We need 1,800 sliding jaws a year for a gripper, which has three, 120° apart. Each moves 6 mm outward in greased, hard-anodised guides. Millimetres from the robot face (z) and central axis (radius), closed.

The guide is 11 wide and ends at radius 38. Three grooves a side, at z 43.4/48/52.6, reach 14.04 across; they are 1.42 wide at the bottom with 15° flanks. A cap limits the open jaw to radius 44.

A wedge hook drives it: 8 wide, 2.6 thick, 4 web, with a gap of 2.6 behind it for the jaw's lips. Its outer face passes radius 19.5 at z 40.6, leaning inward 36.9° going up; it is 8 high and rises 8.

Finger spacers mount at z 57.5: M4 at radius 18 and 31, with 6 mm sleeves. The lid's slot, from z 57, is 12.2 wide, radius 13.6 to 41.4. A switch cam, 7.6 wide, 3 long, top z 45.8, adjusts on an M2 spindle at z 43.8, with a lock screw beside it. Its flag runs under the jaw, top z 41.8, over inductive switches whose faces lie at z 39.8; they must not sense the jaw itself.

Loads: 255 N at z 143; 1,100 N upward; 2,220 N from the hook.

The finger load is the hard one: 255 N about 95 mm above the middle of the guide is 24 N·m. Three ribs a side share it. Fully open, the middle rib keeps 24 mm in the guide, so the edge pressure is 6 × 24,300 / (9 × 24²) = 28 MPa.

The jaw is milled from 16MnCr5 flat bar, case-hardened, and ground to its own measured guide with 0.015 mm of play a flank. The core is 10 mm wide and clears the guide, so only the ribs bear.

The T-slot has 0.02 mm of play on the hook's faces and 2.3 mm lips. Over the top 2.7 mm the nose thins the lips to 0.7 mm, and the hook pulls there when the jaw is open. A funnel at its top guides the hook in. Beside the slot, 0.8 mm of wall is left between the ribs; the 2,220 N case needs a proof test there, with the jaw open.

A low boss lifts the spacer's seat into the lid's slot. The pocket underneath lets the cam slide along its spindle, and the lock screw's thread lies in the end wall beside it.

The part in build123d (millimetres):

```python
"""Base jaw."""

from math import atan2, cos, degrees, radians, sin, tan
from build123d import *

JAW_STROKE, PISTON_STROKE = 6, 8
RAMP = degrees(atan2(JAW_STROKE, PISTON_STROKE))
TAP_DRILL = {2: 1.6, 2.5: 2.05, 3: 2.5, 4: 3.3, 5: 4.2, 6: 5.1}
CLEARANCE = {2: 2.2, 2.5: 2.9, 3: 3.4, 4: 4.3, 5: 5.3, 6: 6.6}
LEAD_IN = 0.3
JAW_W, JAW_Z, JAW_TOP, JAW_NOSE, JAW_END = 10, 42, 56.7, 3.3, 37.5  # the underside stays out of the range of the switches
RIB_H, RIB_FLANK, RIB_W, RIB_Z, RIB_PITCH = 2, 15, 1.4, 43.4, 4.6  # RIB_W is the thickness at the tip; the gaps take the grinding wheel
RIB_TIP = JAW_W / 2 + RIB_H
RIBS = [RIB_Z + k * RIB_PITCH for k in range(3)]
FLANK_PLAY, TIP_PLAY, CORE_PLAY = 0.015, 0.02, 0.5  # each jaw is ground to its measured guide, and stays with it
RIB_LEAD_IN, RIB_NOTCH_W, RIB_NOTCH_DEPTH = 0.5, 1.5, 0.8
WEDGE_Z = 40.6
WEDGE_R = 19.5
HOOK_W = 8
HOOK_T = 2.6
WEB_W = 4
HOOK_PLAY, HOOK_SIDE_PLAY, LIP_T = 0.02, 0.2, 2.3
LIP_FACE = HOOK_T + HOOK_PLAY + LIP_T
FUNNEL = 0.6
FUNNEL_OUT = WEDGE_R - (JAW_TOP - WEDGE_Z) * tan(radians(RAMP))
FUNNEL_IN = FUNNEL_OUT - HOOK_T
JAW_MID, JAW_PITCH = 24.5, 13
JAW_SCREWS = (JAW_MID - JAW_PITCH / 2, JAW_MID + JAW_PITCH / 2)
JAW_THREAD = 8.9
JAW_DRILL = 10.1
PAD_Z = 57.5
BOSS_L = 21
BOSS_R = 4
SLEEVE_D = 6
SLEEVE_SEAT = 3
CAM_POCKET, CAM_POCKET_W, CAM_POCKET_TOP, CAM_POCKET_CORNER = (20, 34.5), 7.8, 45.9, 1.6
CAM_SCREW_Y, CAM_SCREW_Z = 1.8, 43.8
CAM_SCREW_BORE = 4
CAM_SCREW_SEAT = 1.85
DOWN = (Align.CENTER, Align.CENTER, Align.MAX)


def polar(angle, r, z=0, side=0):
    """The point r from the axis at that angle, and so far to its left."""
    a = radians(angle)
    return (r * cos(a) - side * sin(a), r * sin(a) + side * cos(a), z)


def radial(angle, r, z=0, side=0):
    """A plane that faces away from the axis; its y points up."""
    return Plane(polar(angle, r, z, side), x_dir=polar(angle + 90, 1), z_dir=polar(angle, 1))


def ramp_plane(angle=0):
    """The outer face of a hook: x runs down the ramp from its lower edge, z stands square to it."""
    down = Vector(polar(angle, sin(radians(RAMP)), -cos(radians(RAMP))))
    out = Vector(polar(angle, cos(radians(RAMP)), sin(radians(RAMP))))
    return Plane(polar(angle, WEDGE_R, WEDGE_Z), x_dir=down, z_dir=out)


def hole(d, depth):
    Cylinder(d / 2, depth, align=DOWN, mode=Mode.SUBTRACT)


def tapped(d, thread, depth):
    hole(d, thread)
    hole(TAP_DRILL[d], depth)


def seat(d, depth, lead_in=LEAD_IN):
    """A hole with its lead-in."""
    hole(d, depth)
    Cone(d / 2, d / 2 + lead_in, lead_in, align=DOWN, mode=Mode.SUBTRACT)


def rib_half(y, guide=False):
    """Half of a rib's thickness, or of its groove's width, so far from the middle of the jaw."""
    return RIB_W / 2 + guide * FLANK_PLAY + (RIB_TIP - y) * tan(radians(RIB_FLANK))


def ribbed_outline(bottom, top, guide=False):
    """The corners of the jaw's cross-section, or of its guide, which has play."""
    root, tip = JAW_W / 2 + guide * CORE_PLAY, RIB_TIP + guide * TIP_PLAY
    wide, narrow = rib_half(root, guide), rib_half(tip, guide)
    right = [(root, bottom)]
    for z in RIBS:
        right += [(root, z - wide), (tip, z - narrow), (tip, z + narrow), (root, z + wide)]
    right.append((root, top))
    return right + [(-y, z) for y, z in reversed(right)]


def rib_notches():
    """On the jaw's slanted face: the ends of the slots that bevel the sharp upper edge of each rib."""
    face = ramp_plane().offset(-LIP_FACE)
    down = lambda z: (face.origin.Z - z) / cos(radians(RAMP)) + RIB_LEAD_IN - RIB_NOTCH_W / 2
    ends = (JAW_W / 2 + RIB_NOTCH_W / 2 + 0.1, RIB_TIP + RIB_NOTCH_W)
    return [[(down(z + rib_half(y)), side * y) for y in ends] for side in (-1, 1) for z in RIBS]


run, face = 4 * (JAW_TOP - JAW_Z), ramp_plane().offset(-LIP_FACE)
with BuildPart() as jaw:
    with BuildSketch(radial(0, JAW_NOSE)):
        Polygon(*ribbed_outline(JAW_Z, JAW_TOP), align=None)
    extrude(amount=JAW_END - JAW_NOSE)
    with BuildSketch(Plane.XY.offset(JAW_TOP)):
        with Locations((JAW_MID, 0)):
            RectangleRounded(BOSS_L, JAW_W, BOSS_R)
    extrude(amount=PAD_Z - JAW_TOP)

    # Slanted face and T-slot for the hook
    with Locations(face):
        Box(run, 2 * JAW_W, JAW_END, align=DOWN, mode=Mode.SUBTRACT)
    with Locations(ramp_plane().offset(HOOK_PLAY)):
        Box(run, WEB_W + 2 * HOOK_SIDE_PLAY, JAW_END, align=DOWN, mode=Mode.SUBTRACT)
        Box(run, HOOK_W + 2 * HOOK_SIDE_PLAY, HOOK_T + 2 * HOOK_PLAY, align=DOWN, mode=Mode.SUBTRACT)

    # Lead-ins: a funnel at the top of the T-slot, and bevels on the tip and the upper flank of each rib
    with BuildSketch(Plane(((FUNNEL_IN + FUNNEL_OUT) / 2, 0, JAW_TOP))):
        RectangleRounded(HOOK_T + 2 * FUNNEL, HOOK_W + 2 * FUNNEL, FUNNEL)
    extrude(amount=0.1 - FUNNEL, taper=45, mode=Mode.SUBTRACT)
    with Locations(face):
        with Locations((0, -RIB_TIP, 0), (0, RIB_TIP, 0)):
            Box(run, RIB_LEAD_IN * 2**0.5, RIB_LEAD_IN * 2**0.5, rotation=(45, 0, 0), mode=Mode.SUBTRACT)
    with BuildSketch(face):
        for root, tip in rib_notches():
            SlotCenterPoint(tip, root, RIB_NOTCH_W)
    extrude(amount=RIB_NOTCH_DEPTH, mode=Mode.SUBTRACT)

    with Locations(*((x, 0, PAD_Z) for x in JAW_SCREWS)):
        seat(SLEEVE_D, SLEEVE_SEAT)
        tapped(4, JAW_THREAD, JAW_DRILL)

    # Pocket of the switch cam: the cam rides on a spindle, whose head the screw beside it keeps in and locks
    with BuildSketch(Plane.XY.offset(JAW_Z)):
        with Locations((sum(CAM_POCKET) / 2, 0)):
            RectangleRounded(CAM_POCKET[1] - CAM_POCKET[0], CAM_POCKET_W, CAM_POCKET_CORNER)
    extrude(amount=CAM_POCKET_TOP - JAW_Z, mode=Mode.SUBTRACT)
    wall = JAW_END - CAM_POCKET[1] + CAM_POCKET_CORNER
    with BuildSketch(radial(0, JAW_END, JAW_Z, CAM_SCREW_Y)):
        SlotCenterToCenter(2 * (CAM_SCREW_Z - JAW_Z), CAM_SCREW_BORE, rotation=90)
    extrude(amount=-CAM_SCREW_SEAT, mode=Mode.SUBTRACT)
    with Locations(radial(0, JAW_END, CAM_SCREW_Z, CAM_SCREW_Y)):
        hole(CLEARANCE[2], wall)
    with Locations(radial(0, JAW_END, CAM_SCREW_Z, -CAM_SCREW_Y)):
        hole(2, wall)

result = jaw.part
```
